Straight guard for the front and rear edge of the robot's top cover, between two moulded corner guards; 600 needed a year.

Datum: the cover's edge, u outward, z from the floor. The cover lies at z = 314 to 320. Under it hangs a hatch, its face at u = 0, 2 mm thick, with its top edge at z = 290. The hatch pulls outward, so nothing may hang lower than that. The gap between hatch and cover should not be open to view or drips.

The corner guards sit where the cover's edge lies 31 mm further out. They stand 23 mm out from that edge, to u = 54, from z = 291 to 319, with a 12 mm radius on the upper outer edge, and ours should repeat that section at the same height on its own edge. Between ours and each of them, the cover's edge and the corner panel under it slope outward. These slopes leave 458 mm free at u = 0; from there each end opens by 23 mm for every 31 mm outward. Expect scrapes from racks and pallets.

The guard has one section along its whole length, so an extruded ABS profile, sawn to a mitre, does the job without a mould for a half-metre part.

Outside, the section repeats the corner guards: 23 mm out, z = 291 to 319, 12 mm radius, 3 mm walls. A lip reaches 15 mm under the cover and is bonded to it.

One wall is added. A skirt 3 mm thick hangs at the cover's edge down to z = 291, right above the hatch's top. It covers the 24 mm opening and still leaves the hatch 1 mm to slide out beneath.

Both ends are cut at the slope of the neighbours' faces, 23 in 31. The piece is 456 mm long at the cover's edge and 490 mm at its outer face, so a narrow joint, parallel in plan, remains at each end.

CAD program (build123d, mm):

```python
"""End bumper."""

import math
from build123d import *

COVER_X = 652
HATCH_X = 621
CORNER_END_Y = 252
HATCH_END_Y = 229
SEAM = 1
BUMPER_W = 23
BUMPER_BOTTOM = 291
BUMPER_TOP = 319
BUMPER_R = 12
BUMPER_WALL = 3
BUMPER_LIP = 15
BASE_TOP, PAD_T, TOP_T = 322, 2, 6
TOP_Z = BASE_TOP - PAD_T
RAIL_TOP = TOP_Z - TOP_T


def outline(corners):
    """A face through corners (u, v), or (u, v, radius) where a corner is round."""
    points, ends = [Vector(c[0], c[1]) for c in corners], []
    for k, (corner, p) in enumerate(zip(corners, points)):
        r = corner[2] if len(corner) > 2 else 0
        a, b = (points[k - 1] - p).normalized(), (points[(k + 1) % len(points)] - p).normalized()
        half = math.acos(max(-1, a.dot(b))) / 2
        ends.append((p + a * (r / math.tan(half)), p + (a + b).normalized() * (r / math.sin(half) - r), p + b * (r / math.tan(half))) if r else (p, None, p))
    edges = []
    for (start, middle, end), (following, _, _) in zip(ends, ends[1:] + ends[:1]):
        if middle is not None:
            edges.append(Edge.make_three_point_arc(start, middle, end))
        if (following - end).length > 1e-6:
            edges.append(Edge.make_line(end, following))
    return Face(Wire(edges))


def mirrored(half):
    """The corners of an outline that is symmetric about u = 0."""
    return half + [(-c[0], *c[1:]) for c in half[::-1]]


def bumper_sections():
    """Out from the top cover's edge, and up: the wall that straight and corner guards share; then what closes a corner guard's ends, and the room under it, both unused here."""
    wall, lip, under = BUMPER_WALL, RAIL_TOP - BUMPER_WALL, BUMPER_TOP - BUMPER_WALL
    inside = [(BUMPER_W - wall, BUMPER_BOTTOM), (BUMPER_W - wall - 0.6, under, BUMPER_R - wall), (wall + 0.3, under, 1), (wall + 0.2, lip), (-BUMPER_LIP, lip)]
    shell = [(-BUMPER_LIP + 0.1, lip + wall), (0.2, lip + wall), (0.3, BUMPER_TOP), (BUMPER_W - 0.6, BUMPER_TOP, BUMPER_R), (BUMPER_W, BUMPER_BOTTOM)] + inside
    end = inside[:-1] + [(0.5, lip), (1, BUMPER_BOTTOM)]
    room = inside + [(-BUMPER_LIP - 2, BUMPER_BOTTOM)]
    return shell, end, room


END_BUMPER = (HATCH_END_Y - SEAM, math.degrees(math.atan2(CORNER_END_Y - HATCH_END_Y, COVER_X - HATCH_X)))


def straight_section():
    """An inner skirt closes the gap over the hatch."""
    *shell, (back, lip) = bumper_sections()[0]
    return outline(shell + [(0, lip), (0, BUMPER_BOTTOM), (-BUMPER_WALL, BUMPER_BOTTOM), (-BUMPER_WALL, lip), (back, lip)])


def straight_bumper(half, mitre):
    slope = math.tan(math.radians(mitre))
    with BuildPart() as bumper:
        extrude(Plane.YZ * straight_section(), half + 40, both=True)
        with BuildSketch():
            add(outline(mirrored([(half - 20 * slope, -20), (half + 25 * slope, 25)])))
        extrude(amount=BASE_TOP, mode=Mode.INTERSECT)
    return bumper.part


result = straight_bumper(*END_BUMPER)
```
